Each jaw of an underwater gripper swings on one pin, through about 35 degrees. The pin must come out at a depot without a press.

- It passes two aluminium lugs, each 2.9 mm thick with a 4 mm reamed hole. The gap between them is 9.2 mm, so their outer faces are 15 mm apart.
- Between them turns a lever, with a plastic bush 9 mm long and bored 4.05 mm.
- A nylon washer, 0.8 mm thick and 9 mm across, lies on each lug's outer face.
- Worst load: 1,040 N across the pin, acting 4.4 mm to one side of the middle.
- Sea water and silt, with no grease.
- 400 pins a year.

Load and corrosion together point to cold-drawn 316, with a proof stress of 400 MPa. The shank is 3.98 mm, which slides into the lugs by hand and leaves 0.07 mm of play in the bush.

The load sits close to one lug, which takes about 900 N. The bush can't pass it all at its very end. It presses along its 9 mm: taken as a straight line, from 455 N/mm beside that lug to 223 N/mm the other way at its far end. The pin then bends most at 2 mm from the bush's middle, which is 4.04 mm from the lug's middle. The bush's pressure between the two takes off 1,220 N mm, so the stress is (900 x 4.04 - 1,220) / 6.2 = 390 MPa. The pin holds, but with only 10 MPa in hand at the worst load.

One end has a turned head, 7 mm across and 1.2 mm thick. The other has a 3.2 mm groove for a standard E-clip, so a small screwdriver frees the pin. From head to groove it measures 16.7 mm: the lugs, two washers and 0.1 mm of play. The groove lies outside the lugs, where the pin carries no bending, and 1.35 mm of shank beyond it backs the clip.

The model, in FreeCAD:

```python
"""Pivot pin."""

import FreeCAD as App
import Part
from FreeCAD import Vector

EDGE = 0.3
LUG_OUT = 7.5
SIDE_PLAY = 0.1
PIN_D, PIN_HEAD_D, PIN_HEAD_T = 4, 7, 1.2
WASHERS = {PIN_D: (4.3, 9, 0.8)}  # bore, outside, thickness
E_CLIPS = {PIN_D: (3.2, 7, 0.6)}  # DIN 6799: groove, outside, thickness
PIN_PLAY = 0.02

PIN_GRIPS = {PIN_D: 2 * (LUG_OUT + WASHERS[PIN_D][2]) + SIDE_PLAY}


def pin_profile(d):
    """A headed pin of cold-drawn bar, 400 MPa proof, with the groove for its DIN 6799 clip."""
    groove, _, clip = E_CLIPS[d]
    head_r, pin_r, groove_r = PIN_HEAD_D / 2, (d - PIN_PLAY) / 2, groove / 2
    groove_top = -PIN_GRIPS[d]
    groove_end = groove_top - (clip + 0.05)
    end = -PIN_GRIPS[d] - 2
    # (radius, z) from the top down
    return [
        (0, PIN_HEAD_T),
        (head_r - EDGE, PIN_HEAD_T),
        (head_r, PIN_HEAD_T - EDGE),
        (head_r, EDGE),
        (head_r - EDGE, 0),
        (pin_r, 0),
        (pin_r, groove_top),
        (groove_r, groove_top),
        (groove_r, groove_end),
        (pin_r, groove_end),
        (pin_r, end + EDGE),
        (pin_r - EDGE, end),
        (0, end),
    ]


PIVOT_PIN = pin_profile(PIN_D)

points = [Vector(r, 0, z) for r, z in PIVOT_PIN]
half_section = Part.Face(Part.makePolygon(points + points[:1]))
pin = half_section.revolve(Vector(0, 0, 0), Vector(0, 0, 1), 360)

result = pin
Part.show(result)
```
